Design the mount for a small boat's propeller motor. The datum is the propeller shaft's axis at the motor's front face; aft is toward the propeller.

Requirements:
- Motor: 28 mm across, with a 10 mm boss and two M2.5 threads 16 mm apart, level with the shaft. Its shaft points aft.
- Support: a frame's top, 30 mm above the axis and from 7 to 17 mm aft of the face. It has M3 threads 19 mm to each side, 12 mm aft.
- The motor must be adjustable by 1 mm up, down and to each side, because the shaft's tube is bonded in first.
- The hull's floor lies 15.8 mm below the axis, and only about 10 mm below it at 25 mm to either side.
- An equipment tray leaves a gap 58 mm wide.
- Peak torque is 0.07 N m; in a snatch the motor pulls with 4 N.

Damp air. Two a year.

The support is horizontal and above, the motor's face vertical and below, so an angle joins them. It is laser-cut from 1.9 mm aluminium and bent once, with a 2 mm inside radius. 5052 takes that bend without cracking and stands damp air, and the loads are tiny.

The adjustment is split between the two legs. In the upright leg the motor's screws and boss sit in slots that let it move 1 mm up or down. In the top leg the frame's screws sit in slots that let the whole bracket move 1 mm to each side. The motor is lined up on the shaft, and then all four screws are tightened.

The bracket is 50 mm wide, which fits the tray's gap. A square lower edge that wide would strike the rising hull, so the upright leg tapers to 26 mm at its foot.

The model, in build123d:

```python
"""Motor bracket. Its slots let the motor move 1 each way, up and across: it is lined up on the propeller shaft before the screws are tightened.

The origin lies in the plane of the motor's front face, 24 below the shaft's axis. Y points forward and Z up.
"""

from build123d import *

IN = (-1, 0, 0)
AFT = (0, -1, 0)
CLEAR = {2.5: 2.9, 3: 3.4, 4: 4.5, 5: 5.5, 6: 6.6, 8: 9, 10: 11}
FRAME_Y = (-136, 45, 205)
FRAME_T = 10
TRAY_Z = 54
SHAFT_Z = 24
MOTOR_Y = -124
MOTOR_SCREW_X = (-8, 8)
BRACKET_T, BRACKET_W, BRACKET_R, BRACKET_LOW, BRACKET_SCREW_X, BRACKET_SLOT = 1.9, 50, 2, 11.5, (-19, 19), 2


def rounded_outline(corners):
    """A sketch through corners (x, y, radius)."""
    with BuildSketch() as sketch:
        Polygon(*[c[:2] for c in corners], align=None)
        for x, y, r in corners:
            if r:
                fillet(sketch.vertices().sort_by_distance((x, y, 0))[0], r)
    face = sketch.sketch.face()
    return face if face.normal_at().Z > 0 else -face


def angle_section(leg, reach, thick, r):
    """A sheet bent square: it rises along Y at x < 0 and turns toward +X with its underside at the leg's height."""
    return rounded_outline([(0, 0, 0), (0, leg, r), (reach, leg, 0), (reach, leg + thick, 0), (-thick, leg + thick, r + thick), (-thick, 0, 0)])


BRACKET_LEG, BRACKET_REACH, BRACKET_WAIST = TRAY_Z - BRACKET_LOW, MOTOR_Y - BRACKET_T - FRAME_Y[0] + FRAME_T / 2, 13
BRACKET_SCREW_Y = FRAME_Y[0] - MOTOR_Y


def motor_slots():
    with BuildSketch() as slots:
        for x, width in ((0, 10.2), *((x, CLEAR[2.5]) for x in MOTOR_SCREW_X)):
            with Locations((x, SHAFT_Z)):
                SlotCenterToCenter(BRACKET_SLOT, width, rotation=90)
    return slots.sketch


def frame_slots(y):
    with BuildSketch() as slots:
        with Locations(*((x, y) for x in BRACKET_SCREW_X)):
            SlotCenterToCenter(BRACKET_SLOT, CLEAR[3])
    return slots.sketch


with BuildPart() as part:
    extrude(Plane((0, 0, BRACKET_LOW), x_dir=AFT, z_dir=IN) * Pos(BRACKET_T, 0) * angle_section(BRACKET_LEG, BRACKET_REACH, BRACKET_T, BRACKET_R), amount=BRACKET_W / 2, both=True)
    with BuildSketch(Plane.XZ):
        for side in (-1, 1):
            Polygon((side * BRACKET_WAIST, BRACKET_LOW), (side * BRACKET_W / 2, BRACKET_LOW), (side * BRACKET_W / 2, SHAFT_Z + 10), align=None)
    extrude(amount=BRACKET_T, both=True, mode=Mode.SUBTRACT)
    extrude(Plane.XZ * motor_slots(), amount=BRACKET_T, mode=Mode.SUBTRACT)
    extrude(Plane.XY.offset(TRAY_Z) * frame_slots(BRACKET_SCREW_Y), amount=BRACKET_T, mode=Mode.SUBTRACT)

result = part.part
```
